A robot's head stands on a rotary drive in its shoulders, and this post joins the two. Take the centre of the drive's upward output face as datum.

- Below: output face Ø44 mm with a Ø16 spigot 3 mm high, six M4 threads on a Ø36 circle; at its left, between threads, a Ø4 dowel 3 high.
- Above: the head's sheet-metal bracket lies 86.5 mm up. It has four holes for M3 screws on a Ø20 circle round a Ø12 hole, at 45° to the head's front.
- The top few millimetres stand in a Ø27.4 hole in the head's plastic base.
- Two cables, Ø3 and Ø2.5, run up the middle. They are threaded through with their contacts already crimped on.
- The head weighs about 2 kg. The drive can twist the post with up to 54 N m.
- The screws at the foot are tightened from above before the head goes on.

Indoor use; 100 a year.

Every interface is round and on one axis, so the post is turned from 6061 bar and drilled on the mill.

The column is Ø27 with a Ø12 bore. The bore matches the bracket's hole and passes crimped cable ends. The 7.5 mm wall holds M3 threads on the Ø20 circle, with 2.5 mm of metal inside them and 2 mm outside. At 54 N m the plain column sees about 15 MPa in torsion (54,000 N mm over 3,714 mm³), so the threads set the wall rather than the load.

The joint at the top is weaker: on its screws alone, it would slip well below 54 N m if the head is held fast. Four M3 screws of grade 8.8 clamp with about 2.2 kN each, which at a friction of 0.15 grips up to 13 N m (4 × 2,200 N × 0.15 × 10 mm); beyond that the bracket would turn by the play in its holes, about 1°, and load the screws in shear. So two Ø4 × 10 dowels are pressed 6 mm deep into the top, on the Ø20 circle at left and right between the threads, with 2 mm of metal inside them and 1.5 mm outside. Each dowel carries 2,700 N at most. They stand 4 mm out, and the bracket's designer is asked for two reamed Ø4.1 holes to match. That play is a quarter of the screws', so the dowels bear first.

The foot is a Ø46 flange, 7 mm thick. An M4 head is 7 mm across, so on the Ø36 circle it clears the column by 1 mm and stays inside the flange's edge, and a long key reaches it from above. A Ø16 recess, 4 mm deep, centres the post on the spigot, and a dowel hole in the flange sets the direction in which the head faces.

The part in CadQuery (millimetres):

```python
"""Neck post. z is the height above the floor that the robot stands on: the drive's output face lies at z = 1454.5. x points to the robot's left."""

import cadquery as cq

PITCH = {2: 0.4, 2.5: 0.45, 3: 0.5, 4: 0.7, 5: 0.8, 6: 1, 8: 1.25, 10: 1.5}
CLEAR = {2: 2.4, 2.5: 2.9, 3: 3.4, 4: 4.5, 5: 5.5, 6: 6.6, 8: 9, 10: 11}
LEAD = 0.4
OUTPUT_DOWEL = 4
DOWEL_PLAY = 0.1
TIGHT = 0.02  # interference of pressed dowels
NOSE = 4.5
SPIGOT = 16
FLANGE_T = 4
OUT_PCD = 36
DECK_Z = 1438
DECK_T = 8
NECK_Z = DECK_Z + DECK_T + NOSE + FLANGE_T
HEAD_FLOOR = 1541


def tapped(size, depth):
    """The steps of a blind thread: the thread at its major diameter, and the tap drill three pitches deeper."""
    return (size, depth), (round(size - PITCH[size], 2), depth + 3 * PITCH[size])


def neck_post_profile():
    return [(SPIGOT + 2 * LEAD, NECK_Z), (46, NECK_Z), (46, NECK_Z + 7), (27, NECK_Z + 7), (27, HEAD_FLOOR - LEAD), (27 - 2 * LEAD, HEAD_FLOOR), (12, HEAD_FLOOR), (12, NECK_Z + 4), (SPIGOT, NECK_Z + 4), (SPIGOT, NECK_Z + LEAD)]


post = (
    cq.Workplane("XZ")
    .polyline([(d / 2, z) for d, z in neck_post_profile()])
    .close()
    .revolve(360, (0, 0, 0), (0, 1, 0))
)

post = (
    post.copyWorkplane(cq.Workplane("XY", origin=(0, 0, NECK_Z)))
    .polarArray(OUT_PCD / 2, 90, 360, 6)
    .circle(CLEAR[4] / 2)
    .cutBlind(7)
)
post = (
    post.copyWorkplane(cq.Workplane("XY", origin=(0, 0, NECK_Z)))
    .pushPoints([(OUT_PCD / 2, 0)])
    .circle((OUTPUT_DOWEL + DOWEL_PLAY) / 2)
    .cutBlind(7)
)

for diameter, depth in tapped(3, 7):
    post = (
        post.copyWorkplane(cq.Workplane("XY", origin=(0, 0, HEAD_FLOOR)))
        .polarArray(10, 45, 360, 4)
        .circle(diameter / 2)
        .cutBlind(-depth)
    )

# at left and right, between the screws; these dowels take the drive's torque to the head's bracket
post = (
    post.copyWorkplane(cq.Workplane("XY", origin=(0, 0, HEAD_FLOOR)))
    .pushPoints([(10, 0), (-10, 0)])
    .circle((OUTPUT_DOWEL - TIGHT) / 2)
    .cutBlind(-6)
)

result = post
```
